A floor stand carries a robot arm. This part closes the stand's frame and gives the arm a true seat. Datum: centre of the frame, y to the rear.

- Below: four posts of 50.8 mm square steel tube centred at x, y = ±164.6 mm, joined by rails of the same width. The frame is 380 mm square outside.
- Above: a robot base 300 mm square, centred at y = -20. It has 18 mm holes on a 260 mm square and 16 mm dowel holes at (±132, -120).
- The base's M16 screws reach 17 mm below its sole and can't be reached from underneath.
- A drain and some screw holes open in the base's sole up to 97 mm from its centre; they must stay free.
- Peak tipping moment 2,500 N m, any direction.
- Indoors, dusty, oily.
- 1,000 a year.

The seat must be flat after the frame is joined, and the screws must find their threads in this part. I use S235 plate, 18 mm thick when finished and 380 mm square, so it welds to posts and rails along its edge. It is plasma-cut from 20 mm plate, welded on, and only then faced to 18 mm, tapped and reamed, because welding would pull a finished seat out of true. The two front screw holes lie over the front rail, so drill and tap must run on through the rail's top wall to give full thread for 17 mm.

The moment puts 2,500 / 0.26 / 2 = 4.8 kN on each of two screws, or 2,500 / 0.368 = 6.8 kN on one when it tips toward a corner. The 17 mm of M16 thread is a little over one diameter, ample for that. The rear screws sit 29 mm inside the rail. If 60 mm of plate width carries each one, bending is about 61 MPa at most.

A 200 mm hole centred under the base clears the drain and screw holes by 3 mm. The two dowel holes are reamed through at 16 mm, so the arm returns to the same place after a swap.

The model, in CadQuery:

```python
"""Stand top."""

import cadquery as cq

STAND_DOWEL = (16, 24)
STAND, STAND_BACK, STAND_PLATE, STAND_HOLE = 380, 20, 18, 200
TUBE_R = 4
BASE_BOLTS = 260
BASE_THREAD = 16
DOWELS_16 = [(-132, -100), (132, -100)]


result = (
    cq.Workplane("XY")
    .box(STAND, STAND, STAND_PLATE, centered=(True, True, False))
    .edges("|Z")
    .fillet(TUBE_R)
    .faces(">Z")
    .workplane(origin=(0, -STAND_BACK, STAND_PLATE))
    .hole(STAND_HOLE)
    .rarray(BASE_BOLTS, BASE_BOLTS, 2, 2)
    .hole(BASE_THREAD)
    .pushPoints(DOWELS_16)
    .hole(STAND_DOWEL[0])
)
```
